- The level run of a closed cable way, 2,330 mm above the floor, from a water tank to a switch box. Distances count along its axis.
- At 0 and at 2,665 mm it turns straight down into two ducts of the same section, to which it is joined watertight.
- It carries ten cables of up to 10 mm each.
- Two upright 40 × 40 posts stand against one side, at 1,190 and 2,515 mm. An M8 screw through each post, at the duct's mid height, must hold it; nobody can reach inside to hold a nut.
- An air hose of 6 mm hangs under it from cable ties, between 145 and 1,115 mm.
- Splashes and wet hall air.
- 20 a year.

Ten cables of 10 mm fill 1,000 mm² if each is counted as a square. Square tube 60 × 60 × 4 has 52 × 52 = 2,700 mm² inside, so they can be pulled round two corners. It is 304, welded to the down ducts, and needs no paint.

The 4 mm wall takes the M8 threads directly, with about three turns each, so no nuts are needed inside. The flat side lies against the posts.

Both ends are mitred at 45°, the top being the long side at 2,725 mm. Each corner then closes with one weld round the tube and has no separate elbow. Sawing does this on stock tube.

The cables are pulled over the lower inner edge of each mitre, which the saw leaves at 45° and sharp enough to cut a sheath. The inner edge of both mitres is therefore filed to a round of 1 mm, all the way round. A round of 2 mm would take 4.8 of the 5.7 mm on which the lower walls meet; 1 mm leaves 3.2 for the weld.

An abrasive nylon brush on a long rod takes the burrs off all ten drilled holes inside. The designer of the down ducts is asked for the same 1 mm round on their mitres, and for the same brushing. All this is done before welding.

For the air hose, four pairs of 5.5 mm holes go into the underside, 12 mm apart, at 145, 455, 785 and 1,115 mm. Underneath, they don't collect water.

CAD program (build123d, mm):

```python
"""Cable duct. x runs along its axis from the tank's end, y is up, and the posts stand on its +z side."""

import math
from build123d import *

TRAY_Z = 110
PROFILE = 40
BRIDGE_XS = (450, 830)
BRIDGE_POST_YS = (620, 2780, 3150)
LOW_BAR_Y = 1825
DUCT = 60
DUCT_WALL = 4
DUCT_Z = 2330
RISER_Y = 635
RISER_Z0 = 2050
PLINTH_T = 4
BEARER_H = 60
BUFFER_H = 55
SKID_BEAM_H = 160
SKID_T = 20
SKID_TOP = TRAY_Z + PLINTH_T + BEARER_H + BUFFER_H + SKID_BEAM_H + SKID_T
BOX_X = 535
BOX_Y = 3530
BOX_H = 1600
UP, DOWN, LEFT, RIGHT, FRONT, BACK = (0, 0, 1), (0, 0, -1), (-1, 0, 0), (1, 0, 0), (0, -1, 0), (0, 1, 0)
CUT, KEEP, HERE, WAYS = Mode.SUBTRACT, Mode.INTERSECT, Location(), {"X": RIGHT, "Y": BACK, "Z": UP}


def facing(point, way, across=None):
    """A place whose z points along way, and whose x along across."""
    return Plane(point, x_dir=across or (BACK if abs(way[0]) > 0.99 else RIGHT), z_dir=way).location


def seen_from(frame, places):
    return [frame.inverse() * place for place in places]


def spot(place, x=0, y=0, z=0):
    return [round(v, 3) for v in (place * Pos(x, y, z)).position]


def way_of(place, way=UP):
    return [round(v, 5) + 0.0 for v in (place * Pos(*way)).position - place.position]


def sketch(axis, corners, level=0):
    """A face square to the axis, from corners (u, v) or (u, v, radius): X has y, z; Y has x, z; Z has x, y."""
    points = [Vector({"X": (level, *c[:2]), "Y": (c[0], level, c[1]), "Z": (*c[:2], level)}[axis]) for c in corners]
    turns = []
    for k, (corner, p) in enumerate(zip(corners, points)):
        if len(corner) < 3 or not corner[2]:
            turns.append((p,))
            continue
        a, b = (points[k - 1] - p).normalized(), (points[(k + 1) % len(points)] - p).normalized()
        half = math.acos(a.dot(b)) / 2
        reach = corner[2] / math.tan(half)
        turns.append((p + a * reach, p + (a + b).normalized() * (corner[2] / math.sin(half) - corner[2]), p + b * reach))
    edges = []
    for before, turn in zip(turns[-1:] + turns, turns):
        if (turn[0] - before[-1]).length > 1e-5:
            edges.append(Edge.make_line(before[-1], turn[0]))
        if len(turn) == 3:
            edges.append(Edge.make_three_point_arc(*turn))
    return Face(Wire(edges))


def prism(axis, corners, start, end, mode=Mode.ADD, at=HERE):
    extrude(at * sketch(axis, corners, start), end - start, dir=way_of(at, WAYS[axis]), mode=mode)


def drill(places, d, depth, start=0):
    """Holes that run down the z of each place, from start to depth under it. A tapped hole has its thread's diameter."""
    bit = Solid.make_cylinder(d / 2, depth - start, Plane((0, 0, -depth)))
    add([place * bit for place in places], mode=CUT)


def rect(w, h, r=0, u=0, v=0):
    return [(u + a * w / 2, v + b * h / 2, r) for a, b in ((-1, -1), (1, -1), (1, 1), (-1, 1))]


def box_tube(w, h, wall, start, end, axis="Z"):
    prism(axis, rect(w, h, 2 * wall), start, end)
    prism(axis, rect(w - 2 * wall, h - 2 * wall, wall), start, end, CUT)


BOX = facing((BOX_X, BOX_Y, SKID_TOP + BOX_H / 2), LEFT, FRONT)  # on the switch box's mounting plate, at half the box's height, y up, z out of the plate
SUPPLY_GLAND, FIELD_GROMMET = (BOX * facing((x, BOX_H / 2, z), BACK) for x, z in ((130, 70), (230, 135)))
DUCT_X, DROP_Y, _ = spot(FIELD_GROMMET)
DUCT_TIE_YS = (1750, 1420, 1090, 780)
DUCTS = [facing((DUCT_X, RISER_Y, RISER_Z0), RIGHT, UP), facing((DUCT_X, RISER_Y, DUCT_Z), RIGHT), facing((DUCT_X, DROP_Y, RISER_Z0), LEFT, UP)]
DUCT_SCREWS = [facing((BRIDGE_XS[0] + PROFILE / 2, y, z), RIGHT) for y, z in ((BRIDGE_POST_YS[0], 2200), (LOW_BAR_Y, DUCT_Z), (BRIDGE_POST_YS[2], DUCT_Z))]


def duct(length, first, last):
    """Square trunking along x, from 0 to this length on its axis; an end is mitred by 1 or -1, or square."""
    with BuildPart() as part:
        box_tube(DUCT, DUCT, DUCT_WALL, -DUCT, length + DUCT, "X")
        prism("Z", [(-first * DUCT, -DUCT), (length - last * DUCT, -DUCT), (length + last * DUCT, DUCT), (first * DUCT, DUCT)], -DUCT, DUCT, KEEP)
    return part.part


with BuildPart() as part:
    add(duct(DROP_Y - RISER_Y, -1, 1))
    ends = part.faces().sort_by(Axis.X)
    fillet([edge for end in (ends[0], ends[-1]) for edge in end.inner_wires()[0].edges()], 1)  # the cables are pulled over these edges; all holes are deburred inside
    drill(seen_from(DUCTS[1], DUCT_SCREWS[1:]), 8, PROFILE + DUCT_WALL)
    drill(seen_from(DUCTS[1], [facing((DUCT_X + s * 6, y, DUCT_Z - DUCT / 2), DOWN) for y in DUCT_TIE_YS for s in (-1, 1)]), 5.5, DUCT_WALL)  # for cable ties

result = part.part
```
